A rock hammer's core recoils inside its housing, and this part cushions it from above while passing on the 15 kN that presses the tool to the rock. It lies under a flat steel plate, in a room of 250 × 260 mm. With the core at rest on its lower cushion, not yet squeezed, its top is 54 mm below the plate. That top measures 210 × 220 mm, and four M24 nuts and rod ends stand 28 mm out of it, at ±78 mm both ways. Loose guide plates at the core's front and both sides end 58 mm below the steel plate and must not creep up; behind the core there is none at this height. Expect over 500 strokes a minute, with dust and some oil; the yearly need is 40.

A pad that works at every blow needs a tough rubber, so I take polyurethane of 80 Shore A. For 40 a year, a cast slab cut on a router needs no mould.

It is 60 mm thick in a 54 mm gap, so closing the plate preloads this pad and the lower cushion by 6 mm together. The core then stays gripped as it recoils and doesn't rattle.

At 246 × 256 mm it nearly fills the room, with 2 mm left all round. That makes it wider than the core, so its rim lies on the guide plates at the front and both sides: they end at 58 mm, so it presses them by 2 mm and keeps them down without screws. At the back the rim overhangs freely.

Four 48 mm holes clear the nuts, which are 41.6 mm across their corners. They go right through, which needs only a plain cut and gives the rubber room to bulge. About 38,000 mm² still bear on the core, so 15 kN is 0.4 MPa.

The part in CadQuery (millimetres):

```python
"""Top damper."""

import cadquery as cq

ROOT_GAP = 2
CORE = (210, 220)
GUIDE_PLATE_T = 19.2
TOP_DAMPER_T = 60
SLIP = 0.4
ROOM = [size / 2 + GUIDE_PLATE_T + 2 * SLIP for size in CORE]  # half the room in the housing
TIE = 24
TIE_AT = 78
TIES = [(a * TIE_AT, b * TIE_AT) for a in (-1, 1) for b in (-1, 1)]

result = (
    cq.Workplane("XY")
    .rect(*(2 * (half - ROOT_GAP) for half in ROOM))
    .extrude(TOP_DAMPER_T)
    .edges("|Z")
    .fillet(10)
    # clear of the tie rods' nuts
    .cut(cq.Workplane("XY").pushPoints(TIES).circle(TIE).extrude(TOP_DAMPER_T))
)
```
